Thigh cuffs on a walking frame are made of webbing, 120 mm wide and 1.5 mm thick, and each end has to be held firmly on a flat metal wing without tearing at the screws. The wing is 30 mm wide, with three M4 threads in a row 11 mm from its free edge. From the middle of the webbing they lie at −40, 8 and 40 mm. The drives can pull 310 N on a cuff. The parts sit next to clothing and hands, and get sweat on them. A year's need is four.

Webbing held by screw heads alone pulls out at its holes, so a bar spreads the clamping over nearly the full width. It is 112 mm long and ends 4 mm inside each edge of the webbing, where it cannot catch on clothing.

A flat strip of 5052, 3 mm thick, is enough: 310 N over three screws is about 100 N each, and most of it is held by friction under the bar. At 14 mm wide it stays 4 mm inside the wing's free edge. The three 4.5 mm holes follow the wing's uneven spacing, so the bar fits one way round: on both wings its 48 mm spacing lies toward the hip and its 32 mm spacing toward the knee.

It is laser-cut with its holes in one pass. The corners have a 3 mm radius, tumbling takes off the burrs, and black anodising protects it from sweat.

The part in build123d (millimetres):

```python
"""Thigh bar."""

from build123d import *

CLEAR = {3: 3.4, 4: 4.5, 5: 5.5, 6: 6.6, 8: 9}
STRAP_STATIONS = (0, 48, 80)
THIGH_STRAP_W = 120
THIGH_CUFF = STRAP_STATIONS[2] / 2
BAR_W = 14
BAR_T = 3
THIGH_SCREWS = [x - THIGH_CUFF for x in STRAP_STATIONS]
length = THIGH_STRAP_W - 8
screws = THIGH_SCREWS
m = 4

with BuildPart() as bar:
    with BuildSketch():
        RectangleRounded(length, BAR_W, 3)
        with Locations([(x, 0) for x in screws]):
            Circle(CLEAR[m] / 2, mode=Mode.SUBTRACT)
    extrude(amount=BAR_T)

result = bar.part
```
